A car-body panel is lowered on to a fixture, and this part enters one of its holes and carries it there. Heights are from the top of the fixture's deck.

- Deck: 15 mm thick, with a reamed 20 mm hole, open below.
- Holder on the deck: 48 mm high, 66 mm across, bored 20 mm, with M6 set screws at 11 and 39 mm.
- Panel: its face must rest 118 mm up. Its hole takes a 15 mm pin and may arrive 5 mm off centre.
- Load: 1.2 kN down, and 650 N sideways in a hard stop.
- Thousands of panels rub on it; it must keep its size.
- It must come out for replacement and return to the same place.
- 1,000 a year.

Position comes from the deck's hole, so the 20 mm shank runs through the holder and into the deck: 62 mm long, ending 1 mm short of the underside. A screw in its M10 thread can then draw the shoulder down on the holder with a washer under the deck.

The shoulder is 36 mm across and 70 mm high, which puts the panel at 48 + 70 = 118 mm. The nose is 15 mm for 12 mm, then narrows over 18 mm to 4 mm, so it catches a hole (15 − 4) / 2 = 5.5 mm aside.

Sideways, 650 N × 76 mm is 49 Nm. If the shank took it all, it would see 63 MPa under the shoulder.

C45 turns well and can be induction-hardened just where panels rub: the nose and the shoulder's top. Shank and nose are ground in one setting between centres, so a replacement pin puts the panel back where it was. The centres are not drawn yet: the thread's mouth needs a 60° countersink 12 mm across, and the tip a 1.6 mm centre hole.

The holder's set screws press on the soft shank and raise burrs. A plain shank has only 0.01 mm of room a side, so any higher burr could jam it in the bore. The screws therefore stand in two turned grooves, 8 mm wide and 0.5 mm deep, with their middles 25 and 53 mm from the shank's lower end. There the burrs stay below the ground surface, and the pin comes out again. If the shank took the whole side load down to the deck, with no help from the holder, the lower groove, into which the thread's 8.5 mm drilled hole just reaches, would see 650 N × 117 mm = 76 Nm, or 118 MPa, which C45 bears easily.

CAD program (build123d, mm):

```python
"""Front pin, nose up. z = 0 is the shank's lower end, 14 below the top of the deck."""

from collections import namedtuple
from functools import cache
from build123d import *

UP, DOWN = (0, 0, 1), (0, 0, -1)
LEAD = 0.5  # lead-in chamfer of shafts and seats
SLAB = 15
HOLDER = (66, 48)
PIN_SEAT = 20
THREAD_PITCH = {3: 0.5, 4: 0.7, 5: 0.8, 6: 1, 8: 1.25, 10: 1.5, 12: 1, 16: 1, 22: 1.5}
Bore = namedtuple("Bore", "at along kind d depth blind mouth")


def bores(kind, points, z, d, depth, along=DOWN, blind=False, mouth=0):
    """Holes that start at points in the plane z, or at points in space where z is None."""
    return [Bore(tuple(p) if z is None else (*p, z), tuple(along), kind, d, depth, blind, mouth) for p in points]


def tapped(points, z, size, depth, along=DOWN, blind=False):
    return bores("tap", points, z, size, depth, along, blind)


def run_out(hole):
    """Diameter and depth of what the drill leaves under a blind thread or a blind reamed hole."""
    if hole.kind == "tap":
        pitch = THREAD_PITCH[hole.d]
        return round(hole.d - pitch + 0.001, 1), hole.depth + 3 * pitch
    return round(hole.d - 0.3, 1), hole.depth + 0.5


@cache
def hole_form(hole):
    r = hole.d / 2
    points = [(0, 0.1), (hole.mouth / 2, 0.1), (hole.mouth / 2, 0), (r, r - hole.mouth / 2)] if hole.mouth else [(0, 0.1), (r, 0.1)]
    if hole.blind and hole.kind != "drill":
        core, deep = run_out(hole)
        points += [(r, -hole.depth), (core / 2, -hole.depth), (core / 2, -deep), (0, -deep)]
    else:
        deep = hole.depth + (0 if hole.blind else 0.5)
        points += [(r, -deep), (0, -deep)]
    with BuildPart() as form:
        revolve(outline(points, Plane.XZ), Axis.Z)
    return form.part


def drill(holes):
    """Takes the holes out of the part that is being built."""
    forms = [mouth_of(h) * hole_form(h._replace(at=None, along=None)) for h in holes]
    add(forms, mode=Mode.SUBTRACT, clean=False)


def at(point, z=UP, x=None):
    return Plane(origin=point, x_dir=x, z_dir=z).location


def mouth_of(hole):
    return at(hole.at, -Vector(hole.along))


def outline(points, plane=Plane.XY):
    """A polygon; a third number rounds that corner."""
    with BuildSketch(plane) as sketch:
        Polygon(*[p[:2] for p in points], align=None)
        for x, y, r in (p for p in points if len(p) == 3):
            fillet(sketch.vertices().sort_by_distance((x, y, 0))[0], r)
    return sketch.sketch


def stepped(*steps, lead=LEAD):
    """The (radius, z) line of a turned piece from its (diameter, length) steps, with the outer edges chamfered."""
    line, z = [], 0
    for k, (d, length) in enumerate(steps):
        r = d / 2
        before = steps[k - 1][0] / 2 if k else 0
        after = steps[k + 1][0] / 2 if k + 1 < len(steps) else 0
        line += [(r - lead, z), (r, z + lead)] if r - before > 1.5 * lead else [(r, z)]
        z += length
        line += [(r, z - lead), (r - lead, z)] if r - after > 1.5 * lead else [(r, z)]
    return line


def half_section(line, bore=None):
    bore = bore or [(0, line[0][1]), (0, line[-1][1])]
    return outline(line + bore[::-1], Plane.XZ)


def groove(d, floor, start, width):
    """The points of a square groove in a turned line."""
    return [(d / 2, start), (floor / 2, start), (floor / 2, start + width), (d / 2, start + width)]


PIN_SHANK = (PIN_SEAT - 0.02, HOLDER[1] + SLAB - 1)
PIN_NOSE = 15
SET_SCREW_Z, RELIEF = (11, 39), (8, 0.5)  # the holder's set screws above the deck; width and depth of the grooves that take their burrs
FRONT_PIN = stepped(PIN_SHANK, (36, 70), (PIN_NOSE, 12), lead=1)[:-2] + [(PIN_NOSE / 2, 144), (5.5, 154), (2, 162)]
FRONT_PIN[2:2] = [p for z in SET_SCREW_Z for p in groove(PIN_SHANK[0], PIN_SHANK[0] - 2 * RELIEF[1], SLAB - 1 + z - RELIEF[0] / 2, RELIEF[0])]
LOCATING_PIN_HOLES = tapped([(0, 0)], 0, 10, 18, UP, blind=True)

with BuildPart() as part:
    revolve(half_section(FRONT_PIN), Axis.Z)
    drill(LOCATING_PIN_HOLES)

result = part.part
```
